In the universal joints of a robot's drive shaft, each stainless cross sits between two anodised aluminium ears that are 26 mm apart. The cross is 21.94 mm wide, and a 6 mm pin runs from it into a closed needle bearing in each ear. The bearing is 10 mm across, flush with the ear's inner face, and takes no end thrust. This piece fills the gap between cross and ear. It must centre the cross with hardly any play, carry about 60 N of thrust, and hold an O-ring of 6 x 1.5 mm against the bearing's mouth to keep its grease in. The flat on the cross is 13.9 mm wide. The joint rocks up to 35° each way with every pick, and nobody greases it afterwards. Eight per robot make 800 a year.

Acetal slides dry on anodised aluminium and on stainless steel, and turns cleanly from bar, so one small ring can be both thrust washer and seal holder.

The gap on each side is 2.03 mm. At 2 mm thick the ring leaves 0.03 mm of play; rings are sorted in steps of 0.02 mm and picked to suit each joint.

A recess 10.2 mm wide and 1.2 mm deep faces the ear. It is just wider than the needle bearing, so the rim runs on the ear and never on the bearing's shell. The O-ring is squeezed from 1.5 to about 1.23 mm, or 18%. At 13 mm outside, the ring stays on the cross's flat, and its rim has 51 mm² to carry 60 N: 1.2 MPa. The 6.1 mm bore turns freely on the pin.

The model, in OpenSCAD:

```openscad
// Thrust ring. Lies on the cross at z = 0; its rim runs on the ear and centres the cross, its recess holds the O-ring against the cup. The rings are sorted by 0.02 and picked to suit the gap.

$fn = 96;

GLUE_GAP = 0.1;
DOWEL_D = 6;
SEAL_GAP = 1.2;
THRUST_D = 13;
THRUST_T = 2;
THRUST_RECESS = 10.2;
CROSS_PIN_D = DOWEL_D;

eps = 0.01;

difference() {
    cylinder(d = THRUST_D, h = THRUST_T);
    translate([0, 0, -eps])
        cylinder(d = CROSS_PIN_D + GLUE_GAP, h = THRUST_T + 2 * eps);
    translate([0, 0, THRUST_T - SEAL_GAP])
        cylinder(d = THRUST_RECESS, h = SEAL_GAP + eps);
}
```
